- By this handle a coolant tank is drawn out of the rear of a machine cabinet, with one hand, along two steel skids.
- The tank's rear wall is 2 mm sheet steel, 290 mm wide and 155 mm high. Datum: the middle of its bottom edge.
- Full, the tank weighs about 33 kg. At a friction of 0.5 it takes some 160 N to move it, straight backward.
- The cabinet's rear cover closes 40 mm behind the wall, with the handle in place.
- Two sockets of 22 mm diameter stand on the wall, 112 mm to one side, at heights of 16 and 119 mm. The upper one has the level glass, which must stay visible.
- Wet with coolant; gripped with gloves or oily hands.
- 150 a year.

There are only 40 mm between tank and cover, so the handle is a fixed strap bent to a hat, with no moving parts. It leaves 30 mm behind it for the fingers and 110 mm across for the hand. With 3 mm of metal it stands 33 mm out, 7 mm short of the cover.

I cut it from DC01 sheet, 20 mm wide, round its long edges and bend it four times. If the hand spreads 160 N over the strap, the bending moment is 160 × 113 / 8 = 2.3 N m. With its edges rounded, a section of 20 × 3 mm has 29 mm³, which makes about 78 MPa, even with the ends taken as hinged.

Square edges can cut a hand that pulls 160 N on them, so the strap's long edges have a radius of 1 mm. It runs from end to end, so that they can be rounded while the strip is still flat.

Two feet, each 25 mm long, are welded to the tank. They spread the pull over the thin wall, and no screw hole is needed below the coolant's level. The feet end 80 mm from the middle, 21 mm from the sockets, so the level glass stays free.

CAD program (FreeCAD, mm):

```python
"""Tank handle. A strap by which the tank is drawn out at the back.

The middle of the tank wall's bottom edge lies at (280, 0, 215); x points backward and z up."""

import FreeCAD as App
import Part
from FreeCAD import Vector

PLATE = 3
TANK_X = (-320, 280)
STRAP_SPAN, STRAP_FOOT, STRAP_ROOM, STRAP_Z = 110, 25, 30, (305, 325)
EDGE_R = 1  # on the strap's long edges, for the hand


def outline(points, z):
    """A face at height z through (x, y, corner radius), with square corners."""
    corners = [Vector(x, y, z) for x, y, r in points]
    edges = []
    last = corners[0]
    for i in range(1, len(points)):
        p, r = corners[i], points[i][2]
        if r:
            back = (corners[i - 1] - p).normalize()
            ahead = (corners[(i + 1) % len(corners)] - p).normalize()
            start, end = p + back * r, p + ahead * r
            centre = p + (back + ahead) * r
            middle = centre + (p - centre).normalize() * r
            edges.append(Part.LineSegment(last, start).toShape())
            edges.append(Part.Arc(start, middle, end).toShape())
            last = end
        else:
            edges.append(Part.LineSegment(last, p).toShape())
            last = p
    edges.append(Part.LineSegment(last, corners[0]).toShape())
    return Part.Face(Part.Wire(edges))


wall, half = TANK_X[1], STRAP_SPAN / 2

# The two faces of the bent sheet on the +y side; the inside radius is PLATE
side = [
    (wall, half + STRAP_FOOT, 0),
    (wall, half, 2 * PLATE),
    (wall + STRAP_ROOM, half, PLATE),
]
outer = [
    (wall + PLATE, half + STRAP_FOOT, 0),
    (wall + PLATE, half + PLATE, PLATE),
    (wall + STRAP_ROOM + PLATE, half + PLATE, 2 * PLATE),
]
section = side + [(x, -y, r) for x, y, r in side[::-1]]
section += [(x, -y, r) for x, y, r in outer] + outer[::-1]

handle = outline(section, STRAP_Z[0]).extrude(Vector(0, 0, STRAP_Z[1] - STRAP_Z[0]))

# The long edges are rounded from end to end; those of the two end faces stay square
long_edges = [e for e in handle.Edges if e.BoundBox.ZLength < 1 and abs(e.CenterOfMass.y) < half + STRAP_FOOT - 1]
handle = handle.makeFillet(EDGE_R, long_edges)

result = handle
Part.show(result)
```
